The thumb of a prosthetic hand is swung by the other hand between two positions, 68 degrees apart. It should click into both and stop there. This part gives the click and the stop.

Everything is set out from the swing axis, a 4 mm pin. Angles run from the back of the hand toward the little finger, which is also the way the thumb swings from its first position. Two 4 mm steel balls sit in the turning barrel on a 6 mm radius, at 0 and 240 degrees, each pushed out by a spring of 43 N. A 3 mm stop pin stands out of the barrel on the same radius, at 120 degrees. The barrel is 18 mm across. Between it and the fixed lug is a gap of 1.6 mm, and a flat wall of the fixed side runs past at 90 degrees, 11 mm from the axis. At 0 degrees the gap is closed by the flat underside of the palm's frame, 9.5 mm from the axis, which the lug is screwed to. We want at least 0.5 N m to leave a position. Greased once, many swings a day, some sweat. 200 a year.

Balls under spring load would soon groove a soft plate, so this one is 420 stainless, hardened. It is flat and thin, so it is cut from 1.5 mm sheet by laser; that leaves 0.1 mm in the gap. The laser cuts only outline, holes and slot: the ball seats are countersunk after it, and before hardening.

Each ball needs a seat at both positions, so there are four, at 0, 68, 240 and 308 degrees. They are 90 degree countersinks, 3.4 mm wide over a 1.5 mm hole. A 4 mm ball touches such a cone on a 2.8 mm circle, well inside the mouth. At 45 degrees the sideways force equals the spring's, so two balls give 2 x 43 x 6 = 0.52 N m, and friction adds to that.

The stop pin runs in a curved slot, 3.1 mm wide, whose ends lie 68 degrees apart. The settings and the stops are thus in one piece and can't drift against each other.

To keep the plate from turning, one edge is straight and lies against the flat wall with 0.05 mm play. The swing pin centres it, so it needs no screws.

The top edge lies 9.3 mm from the axis, which leaves 0.2 mm of play under the palm's frame. Without it, a plate cut slightly large would keep the lug from seating on the frame.

CAD program (OpenSCAD, mm):

```openscad
/*
Detent plate.

Hardened: seats for both balls at both settings, and the slot that ends the swing. Its straight edge lies against the flat wall at SPINE_Y[0].

The swing axis stands at X = SWING_Y, Y = SWING_Z, not at the origin. X points to the little finger, Y to the back of the hand, and Z to the barrel.
*/

$fn = 96;

SWING = 68;
KEEL_Z = -10;
SWING_Y = -18;
SWING_Z = -19.5;
BARREL_R = 9;
SPINE_Y = [-7, 4];
SPINE_Z = -17.5;
SWING_PIN_D = 4;
DETENT_T = 1.5;
DETENT_R = 6;
DETENT_ANGLES = [0, 240];
DETENT_SEAT = [3.4, 1.5];  // mouth, hole
STOP_ANGLE = 120;
STOP_PIN_D = 3;
eps = 0.01;

// Points along an arc, without its last one.
function arc(centre, r, start, sweep, n = 48) =
    [for (i = [0 : n - 1]) let (a = start + sweep * i / n) centre + r * [cos(a), sin(a)]];

module mount_outline() {
    hull() {
        translate([SWING_Y, SWING_Z]) circle(BARREL_R);
        polygon([[SPINE_Y[1], SPINE_Z], [SPINE_Y[1], KEEL_Z], [SWING_Y + 3, KEEL_Z]]);
    }
}

// A round-ended slot of width w along an arc round the origin.
module slot_arc(r, start, sweep, w) {
    end = start + sweep;
    polygon(concat(
        arc([0, 0], r + w / 2, start, sweep),
        arc(r * [cos(end), sin(end)], w / 2, end, 180),
        arc([0, 0], r - w / 2, end, -sweep),
        arc(r * [cos(start), sin(start)], w / 2, start + 180, 180)
    ));
}

module detent_seat() {
    mouth = DETENT_SEAT[0];
    hole = DETENT_SEAT[1];
    rotate_extrude()
        polygon([
            [0, -eps],
            [hole / 2, -eps],
            [hole / 2, DETENT_T - (mouth - hole) / 2],
            [mouth / 2 + eps, DETENT_T + eps],
            [0, DETENT_T + eps]
        ]);
}

module detent_plate() {
    difference() {
        linear_extrude(DETENT_T)
            difference() {
                mount_outline();
                translate([SPINE_Y[0] - 0.05, SWING_Z - 15]) square(30);
                translate([SWING_Y - 20, KEEL_Z - 0.2]) square([40, 5]);  // play under the palm's frame
                translate([SWING_Y, SWING_Z]) {
                    circle(SWING_PIN_D / 2 + 0.05);
                    slot_arc(DETENT_R, 90 - STOP_ANGLE - SWING, SWING, STOP_PIN_D + 0.1);
                }
            }
        // The angle runs from the back of the hand toward the little finger.
        for (a = DETENT_ANGLES, set_to = [0, SWING])
            translate([SWING_Y + DETENT_R * sin(a + set_to), SWING_Z + DETENT_R * cos(a + set_to), 0])
                detent_seat();
    }
}

detent_plate();
```
